The upper bearing of a servo's output shaft supports an acetal journal of 5.92 mm, which swells by about 0.04 mm once the horn screw is driven in. The shaft swings back and forth within ±95° and is only lightly greased at assembly.

The bearing goes into a moulded nylon seat, 8.92 mm across and 1.9 mm deep, against a shoulder with a 6.3 mm opening. A step on the shaft, 6.9 mm across, comes up against its lower face. Radial load is at most 80 N, at stall; the horn must not feel loose. Temperatures run from −20 to 60 °C, and nobody will ever oil it. The servo is built 300,000 times a year at a low price, with one of these in each.

Nobody will oil it and the price is low, which points to sintered bronze, pressed, sized and filled with oil. Sizing also holds the bore to H7 without machining.

The bore is 6.00 mm. That gives 0.08 mm of play on the bare journal and about 0.04 mm after the screw has swollen it, so the shaft stays free without a loose horn.

The outside is 9 mm, 0.08 mm tight in the nylon seat, and the 1.5 mm wall is easy to press. The height is 2 mm, so it stands 0.1 mm out of the seat and the shaft's step runs on bronze. Less the edges, 1.7 mm of bore carries the load: 80 / (5.92 × 1.7) = 8 MPa at stall, at almost no speed.

All edges have 0.15 mm chamfers with a small flat beside them, so the press punches need no feather edge. The part is the same both ways up and cannot be fitted wrongly.

The model, in FreeCAD:

```python
"""Output bush."""

import FreeCAD as App
import Part
from FreeCAD import Vector

BUSH_BORE = 6
BUSH_D = 9
BUSH_H = 2
BEARING_EDGE, BEARING_LAND = 0.15, 0.15  # chamfer and flat, as sintered
SIZING = 0.1  # what sizing opens each bearing's bore by


def turned(*points):
    """Half a section (radius, z), to be revolved about z."""
    corners = [Vector(r, 0, z) for r, z in points]
    return Part.Face(Part.makePolygon(corners + corners[:1]))


def bearing_section(bore, outside, height):
    """Half a sintered bearing, as sized."""
    inner, outer, edge, land = bore / 2, outside / 2, BEARING_EDGE, BEARING_LAND
    mouth = inner + land - SIZING / 2
    return turned((inner, edge), (mouth, edge), (mouth + edge, 0), (outer - land - edge, 0), (outer - land, edge), (outer, edge),
                  (outer, height - edge), (outer - land, height - edge), (outer - land - edge, height), (mouth + edge, height),
                  (mouth, height - edge), (inner, height - edge))


bush = bearing_section(BUSH_BORE, BUSH_D, BUSH_H).revolve(Vector(0, 0, 0), Vector(0, 0, 1), 360)

result = bush
Part.show(result)
```
